The washing head of a laboratory plate washer hangs on a steel arm by two pins in upright slots that are open at the top. This is the front pin.

Requirements, measured outward from the head's side face:
- The acetal head has an M3 thread, 8.5 mm deep, for the pin.
- The arm lies from 0.1 to 4.1 mm. Its front slot is 6.8 mm wide and its rear slot 5.8 mm. The pin must locate the head in the front slot and must not enter the rear one, so that the head cannot be hung the wrong way round.
- The head floats up and down in use, and staff lift it off and hang it back by hand, without tools or careful aiming. It must not slip sideways off the arm.
- Someone may lean on the head with 50 N, 12 mm inside the side face, all on this pin. The arm's lower edge is 9 mm below the pin's axis. Nothing may bend for good.
- It is wiped with 70% ethanol.
- Quantity: 2,000 a year.

The pin's diameter does two jobs. At 6.5 mm it has 0.3 mm of play in the front slot and is 0.7 mm too thick for the rear one.

The neck is 4.2 mm long, which leaves the 4 mm arm 0.1 mm free on each side, so the head can float. Beyond it a 9 mm face overlaps the slot by 1.1 mm on each side and keeps the head on the arm. From there a 45° cone widens to 12 mm and guides the pin over the arm as the head is lowered.

The weakest section is the 2.3 mm relief behind the M3 thread. With 50 N at the arm's far face and no help from the shoulder, it sees 50 x (4.1 + 1.1) / 1.19 = 218 MPa. The head's overhang pulls with 50 x 16.1 / 9 = 89 N, another 22 MPa. That makes 240 MPa, and annealed stainless 303 may yield at little over 200 MPa. The bar must therefore be cold-drawn 303 with a yield strength of at least 350 MPa.

It is turned from bar in that free-cutting grade and passivated. A slot 1.5 mm wide takes a screwdriver at assembly.

The part in OpenSCAD (millimetres):

```openscad
// Key pin.

$fn = 96;
eps = 0.01;

PIN_D = 6.5;
PIN_PLAY = 0.2;
PIN_FACE = 9;
PIN_HEAD = [12, 3];    // diameter, height
PIN_THREAD = 7.5;
DRIVE_SLOT = [1.5, 1.2];    // width, depth
ARM_T = 4;

PIN_NECK = ARM_T + PIN_PLAY;
PIN_RELIEF = [2.3, -1.1];    // diameter, start; runs up to the shoulder

tip = -PIN_THREAD;
top = PIN_NECK + PIN_HEAD[1];

profile = [
    [0, tip],
    [2.2, tip],
    [3, 0.4 - PIN_THREAD],
    [3, PIN_RELIEF[1]],
    [PIN_RELIEF[0], PIN_RELIEF[1]],
    [PIN_RELIEF[0], 0],
    [PIN_D, 0],
    [PIN_D, PIN_NECK],
    [PIN_FACE, PIN_NECK],
    [PIN_HEAD[0], PIN_NECK + (PIN_HEAD[0] - PIN_FACE) / 2],
    [PIN_HEAD[0], top],
    [0, top]
];

// A body of revolution about z from points [diameter, z].
module turned(profile) {
    rotate_extrude()
        polygon([for (p = profile) [p[0] / 2, p[1]]]);
}

difference() {
    turned(profile);
    translate([-10, -DRIVE_SLOT[0] / 2, top - DRIVE_SLOT[1]])
        cube([20, DRIVE_SLOT[0], DRIVE_SLOT[1] + eps]);
}
```
